On the left of a worn back unit, this part rises from a sideways slide and holds the bar that carries the arm.

Datum: the axis of the foot's pin, which runs across, at the part's mid-plane; y forward, z up.
- Foot: a dowel 8 mm in diameter passes through it and must not creep out. The slide offers a slot 20.2 wide and a flat wall 9.05 in front of the axis. The wall leans 24° forward at the top, extends 14 above and below the pin, and must stop all turning.
- Head: a bar 25 deep (y) and 14.9 high comes from the left. Its end lies on the mid-plane, its axis at y = 72, z = 68. It must slide −4 to +16 mm in y without turning. An M6 knurled screw enters its end from the right.
- A scale label 42 × 14 lies flat on top, centred at y = 72.
- Moment at the foot 14 N m in any direction; sweat.
- 5 a year.

The part must hold two joints square to each other, so I mill it from one piece of 6061-T6. A welded bracket would pull the groove out of line.

The bar decides the 20 mm width: a groove 10 mm deep guides it, and 10 mm of metal stay behind for the screw to clamp. The groove is 15 mm high, 0.1 more than the bar, so its flanks stop it turning. A slot 6.6 × 26 mm lets the screw travel 20 mm and ends the setting.

The foot is 18 mm thick, follows the wall's 24° and goes on 13.5 mm below the pin, so it bears on both sides of it. An M4 set screw from below holds the dowel. Above the foot the body leans 35° to reach the head.

At the pin's bore, 14 N m sideways over about 650 mm³ is some 22 MPa, so there is strength to spare, and shallow recesses in both faces save some mass. The head's flat top begins just behind the label.

The model, in CadQuery:

```python
"""Upright left."""

import math
import cadquery as cq

DEPTH_RANGE = (-4, 16)
CLEAR = {2.5: 2.9, 3: 3.4, 4: 4.5, 5: 5.5, 6: 6.6}
LEAD = 0.4  # lead-in chamfer of bores and pins
CORNER_Y, CORNER_Z, BACK_LEAN = -72, 21, 24
UPRIGHT_W, UPRIGHT_T, UPRIGHT_LEAN, KINK, UPRIGHT_EDGE = 20, 18, 35, 16, 0.8
FOOT_L = 13.5
HEAD_Z, HEAD_END = (56, 79), 96
RECESSES, RECESS_W, RECESS_DEEP = ((-3, 23), (29, 54)), 9, 2.5
GROOVE_H, GROOVE_DEEP, GROOVE_START = 15, 10, 53
DEPTH_KNOB = (6, 25, 24, 8)  # tightened to 3 N m by its hexagon socket, which keeps the joint shut up to 18 N m
BAR_Z = 89
PIN_D = 8


def sin(degrees):
    return math.sin(math.radians(degrees))


def cos(degrees):
    return math.cos(math.radians(degrees))


def tan(degrees):
    return math.tan(math.radians(degrees))


def polar(radius, degrees, centre=(0, 0)):
    return centre[0] + radius * cos(degrees), centre[1] + radius * sin(degrees)


FOOT_UP = cq.Vector(0, sin(BACK_LEAN), cos(BACK_LEAN))
GROOVE_Z = BAR_Z - CORNER_Z


def upright_corners():
    """The corners of the side view, as (y, z, radius)."""
    half, corners = UPRIGHT_T / 2, []
    for side, head, radii in ((-1, HEAD_Z[1], (10, 18, 3)), (1, HEAD_Z[0], (10, 20, 3))):
        y, z = polar(side * half, -BACK_LEAN, polar(KINK, 90 - BACK_LEAN))
        corners.append([
            (*polar(side * half, -BACK_LEAN, polar(-FOOT_L, 90 - BACK_LEAN)), 2),
            (y, z, radii[0]),
            (y + (head - z) * tan(UPRIGHT_LEAN), head, radii[1]),
            (HEAD_END, head, radii[2]),
        ])
    return corners[0] + corners[1][::-1]


def side_plane(x):
    return cq.Workplane("YZ", origin=(x, 0, 0))


corners = upright_corners()
upright = side_plane(-UPRIGHT_W / 2).polyline([(y, z) for y, z, _ in corners]).close().extrude(UPRIGHT_W)
for y, z, radius in corners:
    upright = upright.edges("|X").edges(cq.selectors.NearestToPointSelector((0, y, z))).fillet(radius)
upright = upright.faces("<X or >X").edges().chamfer(UPRIGHT_EDGE)

# recesses in both sides
for low, high in RECESSES:
    centre = polar((low + high) / 2, 90 - UPRIGHT_LEAN, polar(KINK, 90 - BACK_LEAN))
    for x in (-UPRIGHT_W / 2, UPRIGHT_W / 2 - RECESS_DEEP):
        upright = upright.cut(
            side_plane(x)
            .pushPoints([centre])
            .slot2D(high - low, RECESS_W, 90 - UPRIGHT_LEAN)
            .extrude(RECESS_DEEP)
        )

# groove, open at the head's end
groove_end = HEAD_END + 8
groove = (
    side_plane(-UPRIGHT_W / 2)
    .center((GROOVE_START + groove_end) / 2, GROOVE_Z)
    .rect(groove_end - GROOVE_START, GROOVE_H)
    .extrude(GROOVE_DEEP)
    .edges("|X and <Y")
    .fillet(2.5)
)
depth_slot = (
    side_plane(-UPRIGHT_W / 2)
    .center(sum(DEPTH_RANGE) / 2 - CORNER_Y, GROOVE_Z)
    .slot2D(DEPTH_RANGE[1] - DEPTH_RANGE[0] + DEPTH_KNOB[0], CLEAR[DEPTH_KNOB[0]])
    .extrude(UPRIGHT_W)
)
upright = upright.cut(groove).cut(depth_slot)

# pin hole
upright = upright.faces("<X").workplane(origin=(0, 0, 0)).cskHole(PIN_D, PIN_D + 2 * LEAD, 90)

# set screw
set_screw = (
    cq.Workplane(cq.Plane(origin=(0, 0, 0), xDir=(1, 0, 0), normal=-FOOT_UP))
    .circle(4 / 2)
    .extrude(FOOT_L)
)

result = upright.cut(set_screw)
```
